Two small oil cylinders raise the boom of a robot excavator; this is the rod that joins piston to eye.

- Cylinder: 122 mm between pins when closed, 70 mm stroke, pinned at both ends.
- From the base pin it is 10 mm to the bore's floor, where the 8 mm long piston rests when closed.
- The eye's pin is 11 mm from the face that meets the rod.
- Piston and eye each have an M3 thread, 5.8 mm deep.
- The gland guides the rod in a 5 mm bore, 13 mm long, with two rubber rings that the rod must pass at assembly and then slide through.
- At 2 MPa it pushes 157 N and pulls 118 N; a knock can treble both.
- Damp sand reaches the exposed length.
- Twenty a year.

The closed length fixes the rod: 122 − 10 − 8 − 11 = 93 mm between its shoulders. Each end carries an M3 stud 5 mm long, so piston and eye screw up against a square shoulder and stand in line. A 2.3 mm neck behind each thread lets them seat fully.

Stainless steel 303 turns cleanly and resists rust in damp sand. The rod is ground to 4.96 mm for the 5 mm gland, because a rough surface would cut the rings. A 0.3 mm chamfer at each shoulder leads it through them.

Buckling is no concern. Taken as a bare rod over the full 192 mm, it holds π² × 193,000 × 29.7 / 192² = 1,500 N, against 470 N in a knock. The neck is the weakest point in tension: 118 / 4.15 = 28 MPa, and 85 MPa in a knock.

CAD program (FreeCAD, mm):

```python
"""Lift rod."""

import FreeCAD as App
import Part
from FreeCAD import Vector

PLAY = 0.04
LEAD = 0.3
ROD_D = 5
EYE_L = 11
BORE_FLOOR = 10
PISTON_L = 8
ROD_THREAD = 5
ROD_RELIEF = (2.3, 1.2)
LIFT = (122, 70)


def lathe_section(*points):
    """Half section of a round piece from (diameter, z); a third number chamfers that corner."""
    places = [Vector(d / 2, 0, z) for d, z, *cut in points]
    corners = []
    for k, (d, z, *cut) in enumerate(points):
        if cut:
            for near in (places[k - 1], places[(k + 1) % len(places)]):
                corners.append(places[k] + (near - places[k]).normalize() * cut[0])
        else:
            corners.append(places[k])
    return Part.Face(Part.makePolygon(corners + [corners[0]]))


def rod_length(closed):
    return closed - BORE_FLOOR - PISTON_L - EYE_L


def rod(closed):
    """Ground rod with an M3 stud at each end; z = 0 is the piston's shoulder."""
    length, (neck, relief) = rod_length(closed), ROD_RELIEF
    end = [(0, -ROD_THREAD), (3, -ROD_THREAD, 0.4), (3, -relief), (neck, -relief), (neck, 0), (ROD_D - PLAY, 0, LEAD)]
    section = lathe_section(*end, *[(d, length - z, *cut) for d, z, *cut in end[::-1]])
    return section.revolve(Vector(0, 0, 0), Vector(0, 0, 1), 360)


result = rod(LIFT[0])
Part.show(result)
```
